This is the pedestal of a 25 kg robot arm. The datum is the middle of its underside, x forward.

- Below: a plate with M16 threads at (±150, ±150), and two 12 mm pins at (115, ±150), at most 16 proud. The one at y 150 is a diamond pin, which gives way along y.
- Above: the first axis's reducer, on a face at z 240, with a 175 mm spigot and nine M12 screws from below on a 142 circle, clamping 25 mm. Its old grease leaves sideways through the deck, by a plugged hole.
- Centre: a 70 mm cable tube, fitted from below, with its flange against z 215 and four M5 screws on an 86 circle.
- Rear: a connector box on a face at x -200, with an opening 170 x 110 centred at z 112. Four M6 screws hold it, at y ±103 and z 48 and 160. Cables run from there to the tube, held by a post that screws into the deck from below, M6 at (-92, 25).
- Front: an upright stop bar, 48 wide, its back at x 164, from z 50 upward, with M12 screws at z 70 and 120. In a crash it bends at 4.9 kN m.

The arm tilts the base with 3 kN m and twists it with 2.4. It is splashed with water. 200 a year.

Cables have to turn from level to upright inside, so this is a hollow body with a tunnel to the rear. Sand-cast grey iron gives that shape on a single core; its weight does no harm on a pedestal, and it damps well.

The round shell narrows upward for draft and has walls of about 11 mm, as has the tunnel. Under the reducer the deck is machined to the 25 mm that its screws clamp. The foot is 343 mm square and 33 thick, just enough to seat the M16 heads, which are spot-faced to 30.

The stop bar gets a rib of its own, 116 mm wide. A slot 15 to 17 mm deep and 48.2 wide keys the bar, with over 30 mm of iron on each side, so its two screws needn't take the blow.

The underside stays open: core, tube and reducer screws all need that way in. A raised rim round the deck keeps splashes off the joint, and a drilled drain empties the channel behind it.

CAD program (CadQuery, mm):

```python
"""Base."""

import math
import cadquery as cq

LEAD_IN = 0.5
CORD = 1.5
THICK_CORD = 2
CORNER_GROOVE, FLAT_GROOVE = 1.4, 0.8  # in cords: a chamfer that squeezes by 18%, a depth that squeezes by 20%
DRILL_POINT = 140
PITCH = {5: 0.8, 6: 1, 8: 1.25, 12: 1.75}
CLEARANCE = {12: 13.5, 16: 17.5}
COUNTERBORE = {16: 28}
CENTRE = [(0, 0)]


def up(z):
    return cq.Plane((0, 0, z), (1, 0, 0), (0, 0, 1))


def down(z):
    return cq.Plane((0, 0, z), (1, 0, 0), (0, 0, -1))


def polar(radius, angle):
    return radius * math.cos(math.radians(angle)), radius * math.sin(math.radians(angle))


def outward(radius, angle, z):
    """The plane at that radius, angle and height that looks away from the axis."""
    return cq.Plane((*polar(radius, angle), z), (0, 0, 1), (*polar(1, angle), 0))


def circle(d, count, first=0):
    return [polar(d / 2, first + 360 * k / count) for k in range(count)]


def grid(xs, ys):
    return [(x, y) for y in ys for x in xs]


def outline(work, points):
    """A closed wire through corners (x, y), or (x, y, radius) where they are rounded."""
    spots = [cq.Vector(*p[:2]) for p in points]
    for k, p in enumerate(points):
        here = spots[k]
        turn = [here]
        if len(p) > 2:
            radius = p[2]
            back = (spots[k - 1] - here).normalized()
            ahead = (spots[(k + 1) % len(spots)] - here).normalized()
            half = back.getAngle(ahead) / 2
            leg, sag = radius / math.tan(half), radius / math.sin(half) - radius
            turn = [here + back * leg, here + (back + ahead).normalized() * sag, here + ahead * leg]
        work = work.lineTo(turn[0].x, turn[0].y) if k else work.moveTo(turn[0].x, turn[0].y)
        if len(turn) == 3:
            work = work.threePointArc(turn[1].toTuple(), turn[2].toTuple())
    return work.close()


def oblong(work, x0, x1, y0, y1, radius):
    return outline(work, [(x0, y0, radius), (x1, y0, radius), (x1, y1, radius), (x0, y1, radius)])


def spun(points):
    """Revolves corners of (radius, z) or (radius, z, fillet) about the z axis."""
    return outline(cq.Workplane("XZ"), points).revolve(360, (0, 0, 0), (0, 1, 0))


def holes(plane, points, *steps, tip=DRILL_POINT):
    """Holes that enter the metal from a plane, in steps of (diameter, depth), with a drill point at the end."""
    profile, level = [(0, 0)], 0
    for d, depth in steps:
        profile += [(d / 2, level), (d / 2, -depth)]
        level = -depth
    profile.append((0, level - steps[-1][0] / 2 / math.tan(math.radians(tip / 2))))
    tool = spun(profile).val()
    return cq.Workplane(plane).pushPoints(points).eachpoint(lambda place: tool.moved(place), True)


def tapped(plane, points, size, length):
    """Tapped holes, drilled three pitches deeper than the thread."""
    pitch = PITCH[size]
    return holes(plane, points, (size, length), (round(size - pitch + 0.01, 1), length + 3 * pitch))


def seat(mouth, d, depth, lead=LEAD_IN):
    """An H7 bore that goes into the face mouth, with a chamfer."""
    profile = [(0, 0), (d / 2 + lead, 0), (d / 2, -lead), (d / 2, -depth), (0, -depth)]
    tool = spun(profile).val()
    return cq.Workplane(mouth).pushPoints(CENTRE).eachpoint(lambda place: tool.moved(place), True)


J1_OUTPUT = 175
J1_OUTPUT_BOLTS, J1_OUTPUT_GRIP = circle(142, 9), 25
BASE_BOLTS, BASE_BOLT_GRIP = grid((-150, 150), (-150, 150)), 30
BASE_DOWEL, BASE_DOWELS = (12, 30), [(115, -150), (115, 150)]
STOCK = 3  # on cast faces that are machined
BASE_FOOT, BASE_FOOT_T = 343, 33
BASE_TOP, BASE_DECK = 262, (215, 246)  # deck: underside, top
BASE_REAR = cq.Plane((-200, 0, 0), (0, -1, 0), (-1, 0, 0))
BASE_SHELL = [(0, 20), (167, 20), (167, 36), (160, 60, 40), (155, BASE_TOP, 4), (144, BASE_TOP, 3), (142, BASE_DECK[1], 4), (0, BASE_DECK[1])]
BASE_ROOM = [(0, -STOCK), (150, -STOCK), (145, BASE_DECK[0] - STOCK, 12), (0, BASE_DECK[0] - STOCK)]
BASE_TUNNEL = (266, 204)  # width and height of the cable tunnel to the rear
BASE_WALL = 11
J1_SEAT = 240
TUBE_D = 70
TUBE_BOLTS = circle(86, 4, 45)
BASE_POST = polar(95, 165)
J1_OUTLET_ANGLE, J1_RECESS = -60, 100
J1_OUTLET = outward(155.3 + 3, J1_OUTLET_ANGLE, 228)
STOP_SIZE = (48, 236, 24)
STOP_BOLTS = grid([0], (20, 70))
BASE_STOP = cq.Plane((164, 0, 50), (0, 1, 0), (1, 0, 0))
STOP_RIB, STOP_RIB_TOP = (140, 182, -58, 58, 6), 165
BASE_VENT = outward(157 + 3, -75, 170)
BOX_WINDOW = (-85, 85, 57, 167, 20)
BOX_BOLTS = grid((-103, 103), (48, 160))
MOAT_DRAIN = outward(158, 60, BASE_DECK[1] + 3.5)

# body
width, height = BASE_TUNNEL
shoulders = outline(
    cq.Workplane("YZ", origin=(-220, 0, 0)),
    [(-width / 2 - 4, -20), (width / 2 + 4, -20), (width / 2 - 5, height - 1, 30), (5 - width / 2, height - 1, 30)],
).extrude(230)
tunnel = (
    oblong(cq.Workplane(up(-STOCK)), -206, 0, -width / 2, width / 2, 8)
    .extrude(height + STOCK, taper=1.1)
    .faces(">Z").edges().fillet(3)
    .intersect(shoulders)
)
rib = oblong(cq.Workplane(up(-STOCK)), *STOP_RIB).extrude(STOP_RIB_TOP + STOCK, taper=1.1)
body = (
    oblong(cq.Workplane(up(-STOCK)), -BASE_FOOT / 2, BASE_FOOT / 2, -BASE_FOOT / 2, BASE_FOOT / 2, 20)
    .extrude(BASE_FOOT_T + STOCK, taper=2)
    .faces(">Z").edges().fillet(2)
    .union(spun(BASE_SHELL))
    .union(tunnel)
    .union(rib)
)

# room
half, room_height = width / 2 - BASE_WALL, height - BASE_WALL
room = (
    oblong(cq.Workplane(up(-STOCK)), -186, 0, -half, half, 26)
    .extrude(room_height + STOCK, taper=1.1)
    .faces(">Z").edges().fillet(20)
    .union(spun(BASE_ROOM))
)

recess = FLAT_GROOVE * THICK_CORD
cuts = [
    tapped(up(BASE_DECK[1]), [], 8, 14) if False else holes(up(BASE_DECK[1]), circle(244, 6, 30), (8, 14), (6.8, 36)),  # hold the casting on the mill, and are plugged after
    cq.Workplane(down(0)).center(-14, 0).rect(410, 360).extrude(STOCK),
    cq.Workplane(down(BASE_DECK[0])).circle(212 / 2).extrude(STOCK + 1),
    seat(down(BASE_DECK[0]), TUBE_D, 26, CORNER_GROOVE * CORD),
    holes(down(J1_SEAT - J1_OUTPUT_GRIP), J1_OUTPUT_BOLTS, (CLEARANCE[12], J1_OUTPUT_GRIP + 0.5)),
    tapped(down(BASE_DECK[0]), TUBE_BOLTS, 5, 11.6),
    tapped(cq.Plane((*BASE_POST, BASE_DECK[0]), (1, 0, 0), (0, 0, -1)), CENTRE, 6, 12),
    holes(down(0), BASE_DOWELS, (BASE_DOWEL[0], BASE_DOWEL[1] / 2 + 1), (BASE_DOWEL[0] - 0.2, BASE_DOWEL[1] / 2 + 2)),
    seat(up(BASE_DECK[1]), J1_OUTPUT, BASE_DECK[1] - J1_SEAT),
    cq.Workplane(up(J1_SEAT - recess)).circle(J1_RECESS / 2).extrude(recess),
    holes(up(J1_SEAT), [polar(43, J1_OUTLET_ANGLE)], (5, 12)),
    holes(down(0), BASE_BOLTS, (CLEARANCE[16], BASE_FOOT_T + 1)),
    cq.Workplane(up(BASE_BOLT_GRIP)).pushPoints(BASE_BOLTS).circle(COUNTERBORE[16] / 2).extrude(BASE_FOOT_T + 1 - BASE_BOLT_GRIP),
    cq.Workplane(BASE_REAR).center(0, 100).rect(280, 220).extrude(6),
    oblong(cq.Workplane(BASE_REAR), *BOX_WINDOW).extrude(-20),
    tapped(BASE_REAR, BOX_BOLTS, 6, 14),
    oblong(cq.Workplane(BASE_STOP), -STOP_SIZE[0] / 2 - 0.1, STOP_SIZE[0] / 2 + 0.1, -10, 126, 10).extrude(18),
    holes(BASE_STOP, STOP_BOLTS, (12, 22), (10.3, 25.125)),
    holes(J1_OUTLET, CENTRE, (10, 14), (9, 118), tip=118),
    holes(BASE_VENT, CENTRE, (10, BASE_WALL + 7), (9, BASE_WALL + 9), tip=118),
    holes(MOAT_DRAIN, CENTRE, (8, 20), tip=118),  # lets water out of the channel behind the rim
]

casting = body.cut(room)
for tool in cuts:
    casting = casting.cut(tool)

result = casting
```
